Two welded tables stand end to end under a robot track and must be pulled together on site. Design the piece that does this. Two go on each table end that meets another, and each faces its twin on the next table.

It is welded under a cross tube that runs across the table's end. The tube's underside is flat, 120 mm deep along the track, and its outer side is the table's end. The faces that meet must lie in that end plane. Each pair is drawn together by two M12 bolts, 50 mm apart, with hexagon heads and nuts 18 mm across flats.

The joint may have to pass 4.1 kN lengthwise, so count on 2.05 kN for each pair. Welded tables never line up exactly; allow for a millimetre or so. Yearly need: 240.

An angle suits this: one leg lies under the tube for the weld, the other hangs down in the end plane for the bolts. I cut it by laser from 6.35 mm S235 and fold it, 100 mm wide with legs of 55 mm.

The bolt holes sit 33 mm below the tube. The inside bend ends about 14 mm down and a bolt head's corner reaches up to about 23 mm, so heads and nuts sit on flat metal. The holes are still close enough to the bend to be pulled out of round, so they are drilled after folding. At 14.5 mm they give an M12 bolt the play that welded tables need.

The pull bends the hanging leg: 2,050 N x 27 mm / (100 x 6.35² / 6) = about 80 MPa, comfortable for S235.

The model, in build123d:

```python
"""Joining tab."""

from build123d import *

T2 = 1.9
T3 = 3.04
T5 = 4.76
T6 = 6.35
BEND_R = {T2: 4, T3: 4, T5: 9, T6: 8}
COARSE = {12: 14.5, 16: 18.5}  # ISO 273, where welded pieces meet
TAB_W = 100
TAB_H = 55
TAB_HOLES = 50
TAB_DROP = 33


def grid(across, along, x=0, y=0):
    """The corners of a rectangular hole pattern; a zero side gives a pair."""
    return sorted({(x + i * across / 2, y + j * along / 2) for i in (-1, 1) for j in (-1, 1)})


def bent_section(t, *points):
    """The section of a sheet whose middle plane runs through the points."""
    line = [Vector(p) for p in points]
    ways = [(b - a).normalized() for a, b in zip(line, line[1:])]
    lefts = [Vector(-w.Y, w.X) * t / 2 for w in ways]
    shifts = [lefts[0], *((a + b) / (1 + a.dot(b) / a.dot(a)) for a, b in zip(lefts, lefts[1:])), lefts[-1]]
    with BuildSketch() as section:
        Polygon(*(p - s for p, s in zip(line, shifts)), *[p + s for p, s in zip(line, shifts)][::-1], align=None)
        for p, s, a, b in zip(line[1:], shifts[1:], ways, ways[1:]):
            inward = s * a.cross(b).Z
            for corner, radius in ((p + inward, BEND_R[t]), (p - inward, BEND_R[t] + t)):
                fillet(section.vertices().sort_by_distance(corner)[0], radius)
    return section.sketch


with BuildPart() as part:
    with BuildSketch(Plane.YZ):
        add(bent_section(T6, (T6 / 2, -TAB_H), (T6 / 2, -T6 / 2), (TAB_H, -T6 / 2)))
    extrude(amount=TAB_W / 2, both=True)
    with Locations(Plane.XZ), Locations(*grid(TAB_HOLES, 0, y=-TAB_DROP)):
        Hole(COARSE[12] / 2)

result = part.part
```
